This fixed contact of a 10 A signal switch is also its wire terminal: an M3.5 x 0.6 screw with an 8.8 x 7.4 mm clamp washer holds wires of 1 to 4 mm² on its front face. Measured inwards from the screw's axis, a silver-based tip of 3.5 mm diameter, 0.8 mm thick and welded on beforehand, sits on the same face at 22.8 mm and is pressed by a moving bridge with about 1.2 N, a housing wall with a slot 6.7 mm wide and 2.15 mm high (4 mm high over its middle 3.8 mm, 1 mm of it in front of the contact's face, to pass the tip) stands from 15.5 to 18.5 mm, and a sliding carrier passes at 27 mm; the terminal's room is 11.1 mm wide, with side grooves 13.2 mm apart that end at 4.5 mm. Outwards, an insulating apron closes round the terminal, 9.4 mm wide inside and 4.4 mm from the axis; the piece is pushed in from that end, and we need 400,000 a year.

Terminal and contact are one piece, which saves a joint in the current path. Brass conducts well enough for 10 A, takes a thread, and is easier than copper to resistance weld to the tip. It is stamped from 2 mm strip in a progressive die.

Two millimetres hold only about three turns of M3.5 thread. The die therefore draws a collar 1.5 mm high behind the hole, which brings the thread to 3.5 mm, or nearly six turns.

Round the screw the plate is 13 mm wide. Its edges run in the side grooves, stop at their ends, and keep the piece from turning with the screw. Beyond them a nose 8 mm wide, ending 4.2 mm from the axis, supports the wire under the washer and fits inside the apron.

The arm is 6.5 mm wide, so it passes the wall's slot, and carries 10 / (6.5 x 2) = 0.8 A/mm². It ends 25.5 mm from the screw, 1.5 mm short of the carrier.

The part in build123d (millimetres):

```python
"""NO contact."""

from build123d import *

DRAFT = 0.5
NO_Y = 31.5
LUG_T = 2
LUG_W = 13
LUG_Y = (-4.5, 2.5)
LUG_NOSE = (8, 4.2)
LUG_ARM = 6.5
LUG_COLLAR = 1.5
LUG_END = 6
CONTROL_D = 3.5
CUT = Mode.SUBTRACT
PLANES = {"x": Plane.YZ, "y": Plane.ZX, "z": Plane.XY}


def span(width, middle=0):
    return middle - width / 2, middle + width / 2


def drafted(sketch, ends, along, mode, angle):
    """Extrudes a sketch from ends[0] to ends[1]; it narrows by the draft angle on the way."""
    plane, depth = PLANES[along].offset(ends[0]), ends[1] - ends[0]
    solid = Solid.extrude(plane * sketch.face(), plane.z_dir * depth)
    sides = [f for f in solid.faces() if abs(f.normal_at().dot(plane.z_dir)) < 0.5]
    add(solid.draft(sides, plane, angle if depth > 0 else -angle) if angle else solid, mode=mode)


def pad(x, y, z, mode=Mode.ADD, along="z", r=0, angle=DRAFT):
    """A rectangular pad or pocket between three pairs of limits."""
    u, v, ends = {"x": (y, z, x), "y": (z, x, y), "z": (x, y, z)}[along]
    with BuildSketch(mode=Mode.PRIVATE) as outline:
        with Locations((sum(u) / 2, sum(v) / 2)):
            Rectangle(abs(u[1] - u[0]), abs(v[1] - v[0]))
        if r:
            fillet(outline.vertices(), r)
    drafted(outline.sketch, ends, along, mode, angle)


def boss(d, ends, mode=Mode.ADD, along="z", angle=DRAFT):
    """A round boss or hole at the present locations."""
    with BuildSketch(mode=Mode.PRIVATE) as outline:
        Circle(d / 2)
    drafted(outline.sketch, ends, along, mode, angle)


arm = NO_Y - LUG_END

with BuildPart() as part:
    for width, y, r in ((LUG_W, LUG_Y, 0.4), (LUG_NOSE[0], (0, LUG_NOSE[1]), 1), (LUG_ARM, (-arm, 0), 1)):
        pad(span(width), y, (0, -LUG_T), r=r, angle=0)
    boss(CONTROL_D + LUG_T, (0, -LUG_T - LUG_COLLAR), angle=0)
    boss(CONTROL_D, (0, -LUG_T - LUG_COLLAR), CUT, angle=0)

result = part.part
```
